Background: a robot's domed head has a round opening, and a ball camera looks out of it. A dark surround must hide the inside of the head.

Datum: the camera's flat mounting face, on its horizontal axis; "ahead" is towards the front.
- Camera: 120 mm ball, centre 74 mm ahead; three M4 threads on an 80 mm circle, one straight up; M4 × 10 screws; cable at the middle of the back
- Behind it: an upright 2 mm plate, with an 8 mm hole 24 mm below the axis to clear a gate's scar; the surround may be clamped between
- Dome opening: 127 mm across at 66 mm ahead, widening 1° per side forwards
- Dome's inside: a ball of 128 mm radius, centred 6 mm ahead and 33 mm below the axis, running down into a nearly upright wall
- The dome lifts straight off with camera and surround in place
- Carries only itself; indoors, sometimes wiped, and in stray UV-C from the robot's disinfection lamps
- 300 a year

The surround is a cup: its floor is clamped between camera and plate by the camera's own screws, so it needs no fixings. With 2 mm of floor and 2 mm of plate, an M4 × 10 screw still enters the camera by 6 mm.

I mould it in black PC-ABS with a 2 mm wall. Stray UV-C dulls this plastic in time, but the black pigment keeps the harm to a thin skin, and the cup carries only itself. The side widens 1° towards the front. This is the mould's draft and also the taper of the dome's opening, so the cup lines up with it. Around the ball's widest place 1.6 mm stays free.

The rim follows the dome's inside and ends 1 mm short of it. The dome can then rise without catching. Because the dome curves, the cup is about 90 mm deep at the top and 136 at the bottom.

The mould halves part along this curved rim, and the gate is behind the floor, 24 mm below the axis, where nobody sees it. Its scar stands in the plate's 8 mm hole, so the floor still lies flat. The floor has three 4.5 mm screw holes and a 24 mm port for the cable.

The model, in build123d:

```python
"""Camera bezel. A black cup round the camera, held by its screws. It ends behind the dome's wall, so the dome lifts off over it.

The origin is on the floor under the middle of the head, z is up and the front is -y.
The camera's mounting face is at y = 6 and its axis at z = 1567; the bracket is the upright plate behind it.
"""

import math
from functools import cache
from build123d import *

UP = (Align.CENTER, Align.CENTER, Align.MIN)
CLEAR = {3: 3.4, 4: 4.5, 5: 5.5, 6: 6.6, 8: 9}  # clearance holes, ISO 273 medium
WALL, FORM_R = 3, 4  # the dome's wall, and the outer edge radius of the cup's floor
COLUMN_R = 132
SEAM_Z = 1486
HEAD_GAP = 1.5
DOME_Z, DOME_TOP, DOME_DRAFT = SEAM_Z + HEAD_GAP, 1665, 1
CAMERA_Y = -68
CAMERA_Z = 1567
BEZEL_R, BEZEL_T, BEZEL_Y, BEZEL_DRAFT, BEZEL_GAP = 63.5, 2, -60, 1, 1  # its radius holds at BEZEL_Y
BRACKET_T = 2
CAMERA_BACK = 74
CAMERA_SCREW_R = 40
CAMERA_PORT = 24
BRACKET_Y = CAMERA_Y + CAMERA_BACK + BEZEL_T  # the front of its upright


def tan(degrees):
    return math.tan(math.radians(degrees))


DOME_LEAN = math.radians(DOME_DRAFT)
DOME_R = (COLUMN_R * math.cos(DOME_LEAN) - (DOME_TOP - DOME_Z) * math.sin(DOME_LEAN)) / (1 - math.sin(DOME_LEAN))


@cache
def dome_form(inset=0):
    """A ball on a drafted collar, drawn in by inset."""
    centre, radius = DOME_TOP - DOME_R, DOME_R - inset
    with BuildPart() as form:
        with BuildSketch(Plane.YZ):
            with BuildLine():
                arc = CenterArc((0, centre), radius, DOME_DRAFT, 90 - DOME_DRAFT)
                Polyline(arc @ 1, (0, DOME_Z), (COLUMN_R - inset / math.cos(DOME_LEAN), DOME_Z), arc @ 0)
            make_face()
        revolve(axis=Axis.Z)
    return form.part


def bezel_form(inset=0, length=180):
    """The bezel's outside from the bracket out to the front, drawn in by inset."""
    radius = BEZEL_R - inset - (BRACKET_Y - inset - BEZEL_Y) * tan(BEZEL_DRAFT)
    with BuildPart() as form:
        with Locations(Location((0, BRACKET_Y - inset, CAMERA_Z), (90, 0, 0))):
            Cone(radius, radius + length * tan(BEZEL_DRAFT), length, align=UP, rotation=(0, 0, 90))
        fillet(form.edges().group_by(Axis.Y)[-1], FORM_R - inset)
    return form.part


def camera_screws():
    """Behind the bracket, with z pointing to the rear."""
    return [Pos(0, BRACKET_Y + BRACKET_T, CAMERA_Z) * Rot(0, a, 0) * Pos(0, 0, CAMERA_SCREW_R) * Rot(-90, 0, 0) for a in (0, 120, 240)]


def camera_port():
    return Location((0, BRACKET_Y + BRACKET_T, CAMERA_Z), (-90, 0, 0))


with BuildPart() as bezel:
    add(bezel_form())
    add(dome_form(WALL + BEZEL_GAP), mode=Mode.INTERSECT)
    add(bezel_form(BEZEL_T), mode=Mode.SUBTRACT)
    for places, d in ((camera_screws(), CLEAR[4]), ([camera_port()], CAMERA_PORT)):
        with Locations(*places):
            Hole(d / 2, BRACKET_T + 2 * BEZEL_T)

result = bezel.part
```
